- Carries one drive wheel's motor and bearings, and lets the wheel follow the floor. 200 a year, dry indoors.
- Datum: motor shaft axis at the motor's mounting face.
- Motor, inboard: boss 34 mm; four M5 screws on a 94 mm circle centred 15 above the shaft.
- Bearing housing, outboard: 34 mm spigot on the shaft axis; four M4 screws on a 53 mm circle.
- Pivot: steel sleeve, 22 mm outside, parallel to the shaft, 85 ahead; its middle is 12 outboard. Swing 5.4° each way.
- Spring, 22 mm outside: its lower end sits 72 behind, 48 outboard and 2 above the datum. An 8 mm guide screw runs down through it.
- Worst load: 300 N up at the wheel, 94 outboard; 143 N down at the spring.
- Room: floor 53 below; wheel 78 outboard. The chassis plate is 47 above, with a window from 56 ahead to 50 behind.

Motor, housing and pivot all meet in one plane, and only the spring needs a seat square to it. So this is one 5 mm steel plate, laser-cut, with a single bend. Steel also lets the pivot sleeve be welded into its 22.3 mm hole.

The wheel's offset twists the plate: 300 N × 82 mm − 143 N × 36 mm = 19.5 N m. At the 36 mm high pivot end that gives 3 × 19,500 / (36 × 5²) = 65 MPa.

The spring ledge is 34 mm wide and reaches 63 mm out. At its root it sees 143 N × 48 mm over 142 mm³, or 48 MPa. A notch beside it frees the bend from the web. Its 12 mm hole leaves 2 mm round the guide screw, which covers the 1 mm that the ledge moves sideways on its arc.

A 34.2 mm hole centres both motor and housing. Their screws go into threads in the plate, so no nuts are needed behind it.

The part in OpenSCAD (millimetres):

```openscad
// Swing arm left.

$fn = 96;
eps = 0.1;

SIDES = [1, -1];  // left, right
PLATE_Z = 100;
WHEEL_D = 106;
AXLE_Z = WHEEL_D / 2;
MOTOR_FACE = 148;
MOTOR_UP = 15;
MOTOR_BOLTS = 94;
MOTOR_BOSS = 34;
SWING_T = 5;
PIVOT_Y = -85;
SLEEVE_D = 22;
SPRING_X = 196;
SPRING_Y = 72;
SPRING_L = 45;
LEDGE_W = 34;
LEDGE_END = 211;
HOUSING_BOLTS = 53;

// The points of an arc of radius r that rounds the corner at, between its neighbours.
function rounded_corner(before, at, ahead, r) =
    let (
        a = (at - before) / norm(at - before),
        b = (ahead - at) / norm(ahead - at),
        turn = atan2(cross(a, b), a * b),
        side = sign(turn),
        centre = at - a * r * tan(abs(turn) / 2) + side * r * [-a.y, a.x],
        heading = atan2(a.y, a.x),
        count = ceil(abs(turn) * $fn / 360)
    )
    r == 0 ? [at] :
    [for (k = [0:count])
        let (h = heading + turn * k / count)
        centre + side * r * [sin(h), -cos(h)]];

// A face through corners of [u, v, radius].
module rounded_outline(corners) {
    n = len(corners);
    xy = [for (c = corners) [c.x, c.y]];
    polygon([for (i = [0:n - 1])
        each rounded_corner(xy[(i + n - 1) % n], xy[i], xy[(i + 1) % n], corners[i].z)]);
}

// The four corners of a hole pattern.
function grid(w, l, x = 0, y = 0) =
    [for (i = SIDES, j = SIDES) [x + i * w / 2, y + j * l / 2]];

// A sheet that runs in from the end at the top, then bends down to the root.
module bent_section(thickness, end, top, root) {
    rounded_outline([
        [end, top, 0],
        [0, top, 2 * thickness],
        [0, root, 0],
        [thickness, root, 0],
        [thickness, top - thickness, thickness],
        [end, top - thickness, 0]
    ]);
}

MOTOR_SCREWS = grid(MOTOR_BOLTS / sqrt(2), MOTOR_BOLTS / sqrt(2), 0, MOTOR_UP);
HOUSING_SCREWS = [for (a = [0:90:270]) HOUSING_BOLTS / 2 * [cos(a), sin(a)]];
LEDGE_TOP = PLATE_Z - SPRING_L - AXLE_Z;  // above the axle
LEDGE_ROOT = LEDGE_TOP - 2 * SWING_T;
LEDGE_FRONT = SPRING_Y - LEDGE_W / 2;
LEDGE_BACK = SPRING_Y + LEDGE_W / 2;
SWING_WEB = [
    [LEDGE_FRONT, LEDGE_ROOT, 0], [LEDGE_FRONT, LEDGE_ROOT - 6, 3],
    [44, LEDGE_ROOT - 6, 3], [44, 58, 8], [-43, 58, 8], [-55, 18, 8],
    [PIVOT_Y - 18, 18, 17], [PIVOT_Y - 18, -18, 17],
    [-40, -35, 40], [30, -35, 40], [LEDGE_BACK, -30, 8], [LEDGE_BACK, LEDGE_ROOT, 0]
];
SWING_HOLES = [[0, 0, MOTOR_BOSS + 0.2], [PIVOT_Y, 0, SLEEVE_D + 0.3]];
SWING_THREADS = [
    for (at = MOTOR_SCREWS) [at.x, at.y, 5],
    for (at = HOUSING_SCREWS) [at.x, at.y, 4]
];
GUIDE_HOLE = 12;

module web() {
    rotate([90, 0, 90])
        linear_extrude(SWING_T)
            difference() {
                rounded_outline(SWING_WEB);
                for (hole = concat(SWING_HOLES, SWING_THREADS))
                    translate([hole.x, hole.y])
                        circle(d = hole.z);
            }
}

module ledge() {
    difference() {
        translate([0, SPRING_Y, 0])
            rotate([90, 0, 0])
                linear_extrude(LEDGE_W, center = true)
                    bent_section(SWING_T, LEDGE_END - MOTOR_FACE, LEDGE_TOP, LEDGE_ROOT - 1);
        translate([SPRING_X - MOTOR_FACE, SPRING_Y, LEDGE_TOP - SWING_T - eps])
            cylinder(d = GUIDE_HOLE, h = SWING_T + 2 * eps);
    }
}

// From the axis of the motor's shaft, at the motor's face.
module swing_arm_left() {
    union() {
        web();
        ledge();
    }
}

swing_arm_left();
```
